Two drive modules meet at right angles in the elbow of a robot arm, and this housing holds both; their axes cross at the datum. The elbow module seats 59.5 mm out, with a Ø86 body behind, a Ø110 gear in front, twelve M4 on Ø102, a dowel on Ø98 lying 15° left of upright, seen from its output, and the upper arm's face at 84.5 mm, against which a Ø115 seal must run; the forearm module seats 130 mm down, with a Ø70 body, twelve M3 on Ø84, a dowel on Ø80 lying 15° left of the elbow output's direction, seen from above, and its gear beyond, inside a forearm bored Ø94, which starts at 99.5 mm with a Ø99 face seal. A Ø118 cap, held by four M3 on Ø99, 65° and 140° to either side of upright, closes the opposite end over a 0.8 mm foam seal. Its rim lies 42 mm out on the axis and slopes 11.5°, nearer the datum toward the top; from 32 mm above the axis a skirt, leaning 14°, reaches back as far as the datum. The upper arm and the forearm each bear a zero mark, which at its joint's zero lies on the left, seen from the elbow's output, and needs a partner on the housing. Peak torques are 204 and 82 N m, splashes occur, and 600 are built yearly.

A barrel with a branch follows the two axes, and a sand-cast A356 body gives that hollow tee in one piece with 4.5 mm walls. The barrel is Ø118 to match its cap, the branch is Ø105, and a 12 mm blend joins them.

The forearm module's seat lies 31.5 mm beyond the branch's face. I carry it on a Ø92 spigot, which runs inside the forearm's Ø94 bore with 1 mm all round. That keeps the branch short and puts the gear inside the forearm.

Both seats are machined with a close bore for the module's body, so the screws need only clamp: at the elbow each M4 passes 204 / (12 × 0.051) = 333 N. The gear's room is Ø111, which leaves 3.5 mm of barrel. Only 1.5 mm remains behind the seal's step, so that rim is cut inside and out. Lugs inside the barrel take the cap's screws.

The model, in build123d:

```python
"""Elbow housing."""

from dataclasses import dataclass
from functools import cache
from math import atan2, cos, degrees, radians, sin, tan
from build123d import *

ELBOW_SEAM = 84
ROLL_SEAM = -99
GAP = 1
STOCK = 2  # on cast faces that are machined
PRINT = 30  # length of the core prints
WALL = 4.5
MARK_D, MARK_DEPTH, MARK_FROM_SEAM = 3, 0.5, 5  # dimples that line up with the upper arm's and the forearm's when J3, the elbow, and J4, the forearm's joint, stand at zero
ELBOW_R = 59
BRANCH_R = 52.5
BLEND = 12
SPIGOT_R, SPIGOT_PLAY = 46, 1  # carries J4 inside the forearm's root
BOARD_T = 1.6
READER_CHIP = 1.7
READ_GAP = 0.5
RING_T = 4
RING_GAP = 0.5
REAR_TOP = 18.5
PAD_T = 2.5
TRACK_Z = BOARD_T + READER_CHIP + READ_GAP
FLOOR_Z = TRACK_Z + 2 * (RING_T + RING_GAP)
POWER_Z = REAR_TOP + PAD_T
HARNESS_ANGLE = 120
PLUG_H = 2.2


@dataclass(frozen=True)
class Rear:
    """What lies behind the brake, in two sizes. A socket is (radius of its mouth, length of its plug, height of its wires)."""

    name: str
    motor_ring_r: float
    output_ring_r: float
    reader_bore: float
    reader_pcd: float
    cover_r: float
    cover_pcd: float
    board_r: float
    post: float  # between the two boards
    core_d: float  # of the supply's three cores
    grip_r: float  # seat of the cable grip, through which the harness's plugs are threaded
    tube_socket: tuple
    tube_side: float  # each supply socket stands so far beside its radius
    rim_socket: tuple
    rim_side: float
    motor_socket: tuple
    motor_depth: float  # of its plug in it
    lead_r: float  # where the brake's and the reader's leads pass the boards
    lead_side: float
    motor_pegs: tuple  # holes for a socket's pegs: how far behind its mouth, how far to each side, diameter
    supply_pegs: tuple = ()  # the tube's socket has one, in its middle, and the rim's has two
    standing_sockets: tuple = ()  # of the standing rail, where it has its own: mouth and side at the tube, and at the rim
    empty_pole: float = 0  # width of the pole that has no core, at one end of the rim's socket

    @property
    def core_side(self):
        return self.rim_side + self.empty_pole / 2

    @property
    def slot_r(self):
        return self.output_ring_r - 3

    @property
    def control_z(self):
        return POWER_Z + BOARD_T + self.post

    @property
    def bus_z(self):
        return self.control_z + BOARD_T + PLUG_H


LARGE = Rear("Large", motor_ring_r=23, output_ring_r=30, reader_bore=36, reader_pcd=52, cover_r=39.75, cover_pcd=71, board_r=43, post=20, core_d=2.4, grip_r=9,
             tube_socket=(23.5, 12, 4.1), tube_side=1.5, rim_socket=(31, 12, 4.1), rim_side=3, motor_socket=(34, 13, 6.5), motor_depth=12,
             lead_r=43.5, lead_side=11, motor_pegs=(8.65, 5.7, 3), standing_sockets=((26, -10.5), (31, 15)))
SMALL = Rear("Small", motor_ring_r=16.5, output_ring_r=22, reader_bore=25, reader_pcd=38, cover_r=29.75, cover_pcd=52, board_r=34, post=12, core_d=1.8, grip_r=8,
             tube_socket=(21, 7.5, 2.3), tube_side=0, rim_socket=(21, 7.5, 2.3), rim_side=1, motor_socket=(24.5, 5.5, 3.3), motor_depth=5.6,
             lead_r=31, lead_side=8, motor_pegs=(3.2, 2.5, 1.7), supply_pegs=(4.6, 2.35, 3), empty_pole=3)
PITCH = {2.5: 0.45, 3: 0.5, 4: 0.7, 5: 0.8, 6: 1}
TAP_DRILL = {2.5: 2.05, 3: 2.5, 4: 3.3, 5: 4.2, 6: 5}
DOWEL_D = 4
DOWEL_PRESS = 0.02


@dataclass(frozen=True)
class Drive:
    """Sizes of one drive module. z = 0 is its seat in the casting, and +z points to its output."""

    size: int
    back: Rear
    ratio: int
    rated: int  # N m, lasting
    peak: int
    tilt: int  # N m on the crossed roller bearing
    # hat-type strain wave gear, with the outside and bolt circles of the SHF and SHG series
    od: float
    pcd: float
    screw: tuple  # thread, length
    hat_d: float
    hat_rim: float
    roller_w: float
    spline_d: float
    spline_w: float
    spline_pcd: float
    spline_screw: tuple
    register: float
    wave_pcd: float
    wave_screw: tuple
    # output flange and the link on it
    out_t: float
    out_rim: float
    hub_d: float
    pilot_d: float
    link_pcd: float
    link_count: int
    link_screw: tuple
    web: float
    tube: tuple  # outside, bore
    steady: tuple  # bearing at the tube's rear end
    # rotor shaft
    bore: float
    nose: float
    seal_d: float
    front: tuple  # bearing: name, bore, outside, width
    rear: tuple
    # frameless motor and its carrier
    stator_d: float
    stack: float
    gap_d: float
    rotor_bore: float
    coil: float
    torque: float  # N m, lasting
    kt: float  # N m for each A rms
    rpm: int
    carrier_d: float
    flange_t: float
    plate_t: float
    keeper: tuple
    # brake
    brake_d: float
    brake_t: float
    brake_pcd: float
    brake_torque: float
    lead_d: float  # sets the way for the motor's six cores, whose hole is 1.5 wider
    motor_core_d: float
    throat: float  # length of the carrier's fit in the casting
    gear_grams: tuple  # flexspline, outer ring, inner ring, circular spline, wave generator
    motor_grams: tuple  # stack, windings, magnet ring
    brake_grams: tuple

    def __post_init__(self):
        z = self.__dict__
        z["z_gear"] = self.flange_t + self.plate_t
        z["z_ring"] = self.z_gear + self.hat_rim + self.roller_w
        z["z_spline"] = self.z_ring + 0.5 + self.spline_w
        z["z_out"] = self.z_spline + self.out_t
        z["z_wave"] = self.z_ring - 2
        z["z_stack"] = self.flange_t - 2.5 - self.coil - self.stack
        z["z_floor"] = self.z_stack - self.coil - 2
        z["z_back"] = self.z_floor - self.rear[3] - SHIM_ROOM - 1.5
        z["z_brake"] = self.z_back - self.brake_t
        z["z_tube"] = self.z_brake - FLOOR_Z - self.steady[3]
        z["stator_seat_r"] = self.stator_d / 2 + 0.025
        z["hat_bore_r"] = self.spline_d / 2 - 2.5
        z["room_r"] = self.stator_d / 2 - STATOR_RIM
        z["lead_r"] = self.room_r - self.lead_d / 2 - 1
        z["flats"] = self.rear[1] - 3
        z["oring_d"] = self.spline_d - 2
        z["engaged"] = self.screw[1] - self.z_ring
        z["room"] = self.od / 2 + (0.5 if self.back is LARGE else 0.3)  # in the housing, round the gear
        z["pin_r"] = (self.carrier_d + self.od) / 4
        z["brake_pilot_r"] = self.rear[2] / 2 + 2
        z["rated_amps"], z["peak_amps"] = (round(t / (self.ratio * GEAR_EFFICIENCY * self.kt), 1) for t in (self.rated, self.peak))


GEAR_EFFICIENCY = 0.75
STATOR_RIM = 1.8
SHIM_ROOM = 1
PIN_ANGLE = 45
PIN_DEPTH = 7
B6704 = ("6704", 20, 27, 4)
B6705, B6706, B6707 = ("6705", 25, 32, 4), ("6706", 30, 37, 4), ("6707", 35, 44, 5)
B6709 = ("6709", 45, 55, 6)
D25 = Drive(  # J3
    size=25, back=LARGE, ratio=101, rated=140, peak=204, tilt=258,
    od=110, pcd=102, screw=(4, 40), hat_d=63, hat_rim=3, roller_w=20, spline_d=85, spline_w=9.5, spline_pcd=75,
    spline_screw=(4, 20), register=68, wave_pcd=37, wave_screw=(3, 10),
    out_t=12, out_rim=5.5, hub_d=66, pilot_d=42, link_pcd=56, link_count=8, link_screw=(5, 16), web=8, tube=(25, 22), steady=B6705,
    bore=26, nose=30, seal_d=37, front=B6709, rear=B6707,
    stator_d=76, stack=22, gap_d=55, rotor_bore=42, coil=5, torque=1.9, kt=0.13, rpm=3900,
    carrier_d=86, flange_t=5, plate_t=5, keeper=(3, 16),
    brake_d=80, brake_t=16, brake_pcd=64, brake_torque=2.5, lead_d=5, motor_core_d=2, throat=12,
    gear_grams=(145, 550, 365, 170, 105), motor_grams=(260, 175, 170), brake_grams=(390, 18))
D20 = Drive(  # J4
    size=20, back=SMALL, ratio=101, rated=49, peak=82, tilt=187,
    od=90, pcd=84, screw=(3, 35), hat_d=51, hat_rim=3, roller_w=18, spline_d=70, spline_w=7.5, spline_pcd=62,
    spline_screw=(3, 16), register=56, wave_pcd=30, wave_screw=(2.5, 8),
    out_t=10, out_rim=4, hub_d=55, pilot_d=32, link_pcd=46, link_count=8, link_screw=(4, 12), web=6, tube=(20, 17), steady=B6704,
    bore=21, nose=24, seal_d=32, front=B6707, rear=B6706,
    stator_d=60, stack=16, gap_d=43, rotor_bore=33, coil=4.5, torque=0.8, kt=0.11, rpm=4200,
    carrier_d=70, flange_t=4, plate_t=4, keeper=(2.5, 12),
    brake_d=64, brake_t=12, brake_pcd=49, brake_torque=0.8, lead_d=3, motor_core_d=1.4, throat=12,
    gear_grams=(100, 330, 225, 95, 55), motor_grams=(120, 85, 75), brake_grams=(180, 10))


@dataclass(frozen=True, eq=False)
class Mouth:
    """Where a module sits: its axis in the casting that holds it, and the depth of its seat under that casting's face."""

    drive: Drive
    seam: tuple
    out: tuple
    deep: float
    facing: tuple  # toward the next module in that casting

    @property
    def frame(self):
        return Location(Plane(Vector(self.seam) - Vector(self.out) * (self.deep + GAP / 2), (1, 0, 0), self.out))

    @property
    def seat(self):
        """The module's own frame, turned so that its harness faces the next module."""
        way = heading(self.frame.inverse(), self.facing)
        return self.frame * Rot(0, 0, round(degrees(atan2(way.Y, way.X))) + HARNESS_ANGLE)

    @property
    def seal_r(self):
        return self.drive.od / 2 + (2.5 if self.drive.back is LARGE else 1.5)

    @property
    def hub_room(self):
        """In the link, round the gear or the spigot."""
        return SPIGOT_R + SPIGOT_PLAY if self.deep < 0 else self.drive.od / 2 + (1 if self.drive.back is LARGE else 0.5)


J3 = Mouth(D25, (0, ELBOW_SEAM, 0), (0, 1, 0), 24, Vector(0, 0, -1).rotate(Axis.Y, 30))  # so that its leads pass between the cap's lugs
J4 = Mouth(D20, (0, 0, ROLL_SEAM), (0, 0, -1), -31.5, (0, -1, 0))
SEAL_STEP = 2


@dataclass(frozen=True, eq=False)
class Cap:
    """A sloping cap with a skirt. z runs out along the barrel, and x toward the skirt."""

    r: float
    top: float
    rim: float
    edge: float  # x at which the skirt leaves the rim
    skirt: float  # z of the skirt's end
    round: float
    frame: Location
    screw_r: float = 0
    screw_angles: tuple = ()

    def rim_at(self, x):
        return self.rim - x * tan(radians(CAP_SLOPE))

    @property
    def screws(self):
        """Each screw, at the face of the boss that it goes into."""
        return [(x, y, round(self.rim_at(x) - 3, 1)) for x, y in ring(2 * self.screw_r, self.screw_angles)]


CAP_SLOPE = 11.5
SKIRT_LEAN = 14
SKIRT_CORNER = 9
BEAD = 0.8
CAP_FLOOR = 2.5
SPOT_D = 11
FACING = Location(Plane((0, 0, 0), (0, 0, 1), (0, -1, 0)))
ELBOW_CAP = Cap(ELBOW_R, 61, 42, 32, 0, 9, FACING, 49.5, (65, 140, 220, 295))


def ring(pcd, angles):
    """Points on a bolt circle: at these angles, or so many at even steps from half a step."""
    if isinstance(angles, int):
        angles = [(k + 0.5) * 360 / angles for k in range(angles)]
    return [(pcd / 2 * cos(radians(a)), pcd / 2 * sin(radians(a))) for a in angles]


def outline(points, plane=Plane.XZ):
    """A closed sketch through (u, v) corners; a third number is the corner's radius."""
    with BuildSketch(plane) as sketch:
        Polygon(*[p[:2] for p in points], align=None)
        for u, v, *radius in points:
            if radius:
                fillet(sketch.vertices().sort_by_distance((u, v, 0))[0], radius[0])
    return sketch.sketch


def turned(points, frame=Location()):
    """The solid that (r, z) corners sweep about the z axis of a frame."""
    with BuildPart() as solid:
        revolve(outline(points), Axis.Z)
    return solid.part.solid().moved(frame)


def point(frame, *at):
    return (frame * Pos(*at)).position


def heading(frame, way=(0, 0, 1)):
    return point(frame, *way) - frame.position


def rod(radius, start, end, seam=None):
    start, end = Vector(start), Vector(end)
    return Solid.make_cylinder(radius, (end - start).length, Plane(start, x_dir=seam, z_dir=end - start))


def depths(thread, engaged):
    """Depth of thread and of drilling in a blind hole that takes so much of a screw."""
    return round(engaged + 2 * PITCH[thread], 1), round(engaged + 4.5 * PITCH[thread], 1)


def tapped(thread, engaged, spots, z, frame=Location(), way=-1):
    """Blind tapped holes that start at height z of a frame."""
    tap, drill = depths(thread, engaged)
    r, core = thread / 2, TAP_DRILL[thread] / 2
    hole = turned([(0, z), (r, z), (r, z + way * tap), (core, z + way * tap), (core, z + way * drill), (0, z + way * (drill + core * tan(radians(20))))])
    return [hole.moved(frame * Pos(x, y)) for x, y in spots]


def drilled(d, spots, low, high, frame=Location()):
    return [rod(d / 2, (x, y, low), (x, y, high)).moved(frame) for x, y in spots]


def mark_frame(x, y, z):
    """A zero mark on the side of a barrel that faces along x."""
    return Location(Plane((x, y, z), z_dir=(x, 0, 0)))


def zero_mark(*frames):
    return [dimple for frame in frames for dimple in drilled(MARK_D, [(0, 0)], -MARK_DEPTH, 2, frame)]


ELBOW_MARKS = (mark_frame(ELBOW_R, ELBOW_SEAM - MARK_FROM_SEAM, 0), mark_frame(BRANCH_R, 0, ROLL_SEAM + MARK_FROM_SEAM))


def twelve(pcd):
    return ring(pcd, range(0, 360, 30))


def blend_edges(part):
    """Where two round bodies run into each other."""
    return part.edges().filter_by(GeomType.BSPLINE)


def seat_profile(m):
    """What is machined out of a housing for its module: throat, seat, room for the gear, step for the gap seal, face."""
    d, bore = m.drive, m.drive.carrier_d / 2
    throat = [(0, -d.throat - 12), (bore, -d.throat - 12), (bore, -0.8), (bore + 0.8, 0)]
    if m.deep < 0:
        return throat + [(SPIGOT_R, 0), (SPIGOT_R, m.deep), (BRANCH_R + 5, m.deep), (BRANCH_R + 5, 8), (0, 8)]
    room, step = d.room, m.deep - SEAL_STEP
    return throat + [(room, 0), (room, step), (m.seal_r, step), (m.seal_r, m.deep), (room + 12, m.deep), (room + 12, m.deep + 8), (0, m.deep + 8)]


def pin_spot(d):
    return ring(2 * d.pin_r, [PIN_ANGLE])


def seat_cuts(m):
    d = m.drive
    return [turned(seat_profile(m), m.frame), *tapped(d.screw[0], d.engaged, twelve(d.pcd), 0, m.frame), *drilled(DOWEL_D - DOWEL_PRESS, pin_spot(d), -PIN_DEPTH, 0, m.seat)]


def seat_core(m, inner, far):
    """Sand core of a barrel: from its print at the joint face, through the seat's ring, to the far end."""
    d, throat, room = m.drive, m.drive.carrier_d / 2 - STOCK, m.drive.room - STOCK
    behind = -d.throat - 0.7 * (inner - throat)
    return turned([(0, m.deep + STOCK + PRINT + 1.5), (room, m.deep + STOCK + PRINT), (room, STOCK + 0.3, 2), (throat, STOCK, 2),
                   (throat, -d.throat, 3), (inner, behind, 5), (inner, far), (0, far - 2)], m.frame)


def cap_line(c, gap=0):
    """Side view of the joint between cap and housing, gap below the cap's rim."""
    slope, far = tan(radians(CAP_SLOPE)), c.r + 20
    edge = c.edge + (c.rim_at(c.edge) - c.skirt) * tan(radians(SKIRT_LEAN))
    return [(-far, c.rim_at(-far) - gap), (c.edge - gap, c.rim_at(c.edge) - gap, 8 - gap),
            (edge - gap, c.skirt + slope * (c.r - edge) - gap, SKIRT_CORNER + gap), (far, c.skirt - slope * 20 - gap)]


def cap_side(c, gap=0):
    """All that lies on the cap's side of that joint."""
    far = c.r + 20
    with BuildPart() as side:
        extrude(outline([*cap_line(c, gap), (far, c.top + 60), (-far, c.top + 60)]), far, both=True)
    return side.part


def cap_bosses(c):
    """Lugs inside a barrel for its cap's screws."""
    lugs = []
    for (x, y, z), angle in zip(c.screws, c.screw_angles):
        with BuildPart() as lug:
            with BuildSketch(Plane.XY.offset(z - 14)):
                with Locations(Rot(0, 0, angle) * Pos(c.screw_r + 6, 0)):
                    SlotCenterToCenter(12, SPOT_D - 1.6)
            extrude(amount=14 + 3 + STOCK + 4)
        lugs.append(lug.part.moved(c.frame))
    return lugs


def cap_seat_cuts(c):
    cuts = [cap_side(c, BEAD).moved(c.frame)]
    for x, y, z in c.screws:
        cuts += [*drilled(SPOT_D, [(x, y)], z, z + 15, c.frame), *tapped(3, 8 - CAP_FLOOR, [(x, y)], z, c.frame)]
    return cuts


def tee(c, along, down, branch):
    """A barrel with a branch under it, blended, and long at the cap's end."""
    with BuildPart() as skin:
        revolve(outline([(0, -c.top - 12), (c.r, -c.top - 12), (c.r, along), (0, along + 2)], Plane.ZY), Axis.Y)
        revolve(outline([(0, 0), (branch[0][0], 0), *branch, (0, down - 2)], Plane.YZ), Axis.Z)
        fillet(blend_edges(skin), BLEND)
    return skin.part


@cache
def elbow_skin():
    face, foot = ROLL_SEAM + GAP / 2 - STOCK, J4.frame.position.Z - STOCK
    return tee(ELBOW_CAP, ELBOW_SEAM - GAP / 2 + STOCK, foot, [(BRANCH_R, face), (SPIGOT_R + STOCK, face - 1), (SPIGOT_R + STOCK, foot)])


def tee_core(c, m, branch):
    """The barrel's core joined to the branch's; the seat's ring stays whole where it crosses the branch."""
    with BuildPart() as core:
        add(branch)
        add(turned([(0, -m.drive.throat - 7), (c.r - 2, -m.drive.throat - 5, 3), (c.r - 2, 50), (0, 50)], m.frame), mode=Mode.SUBTRACT)
        add(seat_core(m, c.r - WALL, -m.frame.position.Y - c.top - PRINT))
        add(cap_bosses(c), mode=Mode.SUBTRACT)
    return core.part


@cache
def elbow_core():
    throat, inner, top = D20.carrier_d / 2 - STOCK, BRANCH_R - WALL, J4.frame.position.Z
    branch = turned([(0, STOCK + PRINT + 1.5), (throat, STOCK + PRINT), (throat, -D20.throat, 3), (SPIGOT_R - 5.5, -D20.throat - 5, 3),
                     (SPIGOT_R - 5.5, J4.deep - 3, 3), (inner, J4.deep - 10, 4), (inner, top), (0, top - 2)], J4.frame)
    return tee_core(ELBOW_CAP, J3, branch)


with BuildPart() as elbow:
    add(elbow_skin())
    add(elbow_core(), mode=Mode.SUBTRACT)
    add(seat_cuts(J3) + seat_cuts(J4), mode=Mode.SUBTRACT)
    add(cap_seat_cuts(ELBOW_CAP) + zero_mark(*ELBOW_MARKS), mode=Mode.SUBTRACT)

result = elbow.part
```
